A switch rotor carries two loose copper blades on each side. A cap must close them in and back up their springs. Distances are in mm from the rotor's middle plane, radii from its axis.

- Rotor: fences 2 wide end at 5.9 and are the seat for a permanent joint. The hub, 16.1 diameter, passes through the cap. Two 3 mm pilot pegs stand at radius 13, on a line square to the springs', and end at 14.
- Blades: backs at 5.2; they must be free to lift 0.3.
- Springs: one a blade, at radius 12.5 on opposite sides. 4.8 outside diameter, 0.8 wire, 5.6 long when fitted, up to 30 N each. They must stay on the cap while it is turned over and fitted by hand.
- Room: a fixed bearing face at 12.5, out to radius 10, so the pilot pegs pass outside it; fixed walls from radius 17.7.
- Surroundings: arcs nearby, 690 V.
- Quantity: 120,000 a year.

Two springs push this cap off the rotor with 2 × 30 = 60 N, so it needs a long joint. I mould it in PA6-GF30 V0 as a 1.5 mm disc of 34.5 mm diameter. It covers the fences and is welded to them by ultrasound. A flat underside on the flat fences couldn't be welded soundly, as nothing would gather the heat. The underside therefore has eight ridges of triangular section, 0.5 mm high and 0.6 mm wide at the foot, along the middle of the fences' long straight runs. They stop short of the springs and the rim, where melt could rub. The weld must run until the disc is down at 5.9 mm. Over the ridges' feet alone it then holds on 44 × 0.6 = 26 mm², which the springs load with 60 / 26 = 2.3 MPa, little for this resin.

The melt, 0.16 mm² in section, leaves to both sides and hangs about 0.3 mm below the disc, where the lifted blades leave 0.4 mm. From ridges 1 mm wide it would hang 0.4 mm and could touch them.

The disc's underside sits at 5.9 mm, 0.7 mm above the blades, so they can lift the 0.3 mm they need. A spring 5.6 mm long won't fit in that gap. Each one therefore stands in a cup whose floor is at 5.2 + 5.6 = 10.8 mm. The cups end at 12.3 mm, 0.2 mm short of the bearing face.

In each cup a peg, 3.4 mm at its root, holds the spring by its inside diameter of 3.2 mm when the cap is turned over. A root of 3.2 mm wouldn't do. The peg tapers by 3° a side, so at the middle of the end coil's wire, 0.4 mm from the root, it would measure 3.2 − 2 × 0.4 × tan 3° = 3.16 mm and be 0.04 mm loose. With 3.4 mm the peg grips the end coil by 0.16 mm, and its tip of 3.14 mm still lets the spring start easily. The coil, opened to 4.96 mm outside, clears the cup, which is 5.11 mm wide at its floor.

A collar with a 16.2 mm bore surrounds the hub and ties the cups together. Two 3.1 mm holes find the pilot pegs before the springs are squeezed.

The model, in build123d:

```python
"""Rotor cap."""

from build123d import *

DRAFT = 0.5
PLAY = 0.2
BEARING_D = 16.1
BLADE = 3.5
WEB = 3.4
ROTOR_D = 34.5
POCKET_TOP = 5.9
CAP_WALL, CONTACT_SPRING_AT, PILOTS, PILOT_D = 1.5, 12.5, [(0, 13), (0, -13)], 3
CONTACT_SPRING = dict(wire=0.8, outer=4.8, active_coils=3, free_length=6.7, fitted_length=5.6)  # up to 30 N, with the blade lifted 0.3
CUPS = [(CONTACT_SPRING_AT, 0), (-CONTACT_SPRING_AT, 0)]
CUP_D, CUP_SEAT, CUP_PEG_D, CUP_PEG = CONTACT_SPRING["outer"] + 2 * PLAY, WEB / 2 + BLADE + CONTACT_SPRING["fitted_length"], 3.4, 2.5
RIDGES, RIDGE_WIDTH, RIDGE = [(7.1, 8.5, 7), (15, 5, 4)], 0.6, 0.5  # middle and length of those in one quarter, on the rotor's fences


def disc(diameter, *centres):
    with BuildSketch() as sketch:
        with Locations(*centres or [(0, 0)]):
            Circle(diameter / 2)
    return sketch.sketch


def prism(sketch, start, end, angle=DRAFT):
    """The sketch extruded along Z from start to end, narrowing by the draft angle."""
    root = Plane((0, 0, start), z_dir=(0, 0, end - start))
    solids = [Solid.extrude(Pos(Z=start) * face, (0, 0, end - start)) for face in sketch.faces()]
    return Part([s.draft(s.faces() - s.faces().filter_by(Plane.XY), root, angle) if angle else s for s in solids])


def pad(sketch, start, end, angle=DRAFT, on=Plane.XY):
    add(on * prism(sketch, start, end, angle))


def pocket(sketch, start, end, angle=DRAFT, on=Plane.XY):
    add(on * prism(sketch, start, end, angle), mode=Mode.SUBTRACT)


def cap_bores():
    return [prism(disc(CUP_D, *CUPS), POCKET_TOP, CUP_SEAT), prism(disc(BEARING_D + 0.1), POCKET_TOP, CUP_SEAT + CAP_WALL)]


def ridge_feet():
    with BuildSketch() as sketch:
        for x, y, length in RIDGES:
            with GridLocations(2 * x, 2 * y, 2, 2):
                Rectangle(RIDGE_WIDTH, length)
    return sketch.sketch


with BuildPart() as cap:
    pad(disc(ROTOR_D), POCKET_TOP, POCKET_TOP + CAP_WALL)
    pad(disc(BEARING_D + 2 * CAP_WALL), POCKET_TOP, CUP_SEAT + CAP_WALL)
    pad(disc(CUP_D + 2 * CAP_WALL, *CUPS), POCKET_TOP, CUP_SEAT + CAP_WALL)
    add(cap_bores(), mode=Mode.SUBTRACT)
    pad(disc(CUP_PEG_D, *CUPS), CUP_SEAT, CUP_SEAT - CUP_PEG, 3)  # the springs are pushed onto these, which grip the end coils
    pocket(disc(PILOT_D + 0.1, *PILOTS), POCKET_TOP + CAP_WALL, POCKET_TOP)
    pad(ridge_feet(), POCKET_TOP, POCKET_TOP - RIDGE, 30)  # they gather the heat of the ultrasonic weld, and melt away in it

result = cap.part
```
